- Covers the keypad of an outdoor mower: seals the key openings, shows the legends and lets a finger work the switches below.
- Datum: the stop button's axis on the housing's flat top; x forward.
- Housing top: x −74.5 to 41.5, y ±37, corners of 11 mm radius, edge rounded by 1.2 mm.
- Recess in the top, into which the film is glued: 0.125 mm deep, x −72.7 to 39.7, y ±35.2, corners of 9.2 mm radius.
- Key openings, 14 mm across: x −49.5, y ±24 and x −26.5, y ±25.
- Lamp window, 6 mm across: x −46.5, y 0.
- The button's well opens 46.2 mm across and must stay open. A drain slot 6.7 mm wide runs forward from it to x 39.3 and is to be covered.
- Rain, hose and sun; pressed by fingertips.
- 15,000 a year.

One film over the whole top closes all four keys and the lamp window at once, with no separate buttons to seal. PET of 0.125 mm bends easily over a 14 mm opening, so a fingertip reaches the switch through it. It must be a UV-stabilised outdoor grade: plain PET yellows and turns brittle in the sun, and would crack over the keys. Clear film also lets me print it black on the back and leave the lamps bare, where rain and fingers can't wear the print.

The outline keeps 2 mm inside the housing's edge, clear of the rounding, and lies in the recess with 0.2 mm to spare all round, so no corner stands up by more than the adhesive to be peeled: 112 × 70 mm with 9 mm corners. The hole for the button is 46.6 mm, 0.2 mm a side more than the well. That just takes up the film's play in its recess; the die's error can still leave an overhang of a tenth or two, which the button clears, as it runs 1 mm inside the well.

At the front the film bridges the drain slot and passes its end by only 0.2 mm. The play in the recess can use that up, and the die's error can then leave the slot's end open, so the film must be laid against the recess's front edge: there it passes the slot by 0.4 mm, whatever the die's error. It is held there mainly along the slot's sides, which is the spot to watch. A steel-rule die cuts outline and hole in one stroke.

The model, in CadQuery:

```python
"""Keypad film. The origin lies 165.5 mm behind the stop button's axis, on the film's underside; x runs forward, z up."""

import cadquery as cq

KEYPAD_PLAN = [(91, 37, 11), (207, 37, 11)]
FILM_T = 0.125
FILM_INSET = 2
STOP_X = 165.5
STOP_R = 22
STOP_GAP = 1


def make_keypad_film():
    (back, half_width, corner_r), (front, _, _) = KEYPAD_PLAN
    film = (
        cq.Workplane("XY")
        .center((back + front) / 2, 0)
        .rect(front - back - 2 * FILM_INSET, 2 * (half_width - FILM_INSET))
        .extrude(FILM_T)
        .edges("|Z")
        .fillet(corner_r - FILM_INSET)
    )
    stop = cq.Workplane("XY").center(STOP_X, 0).circle(STOP_R + STOP_GAP + 0.3).extrude(2, both=True)
    return film.cut(stop)


result = make_keypad_film()
```
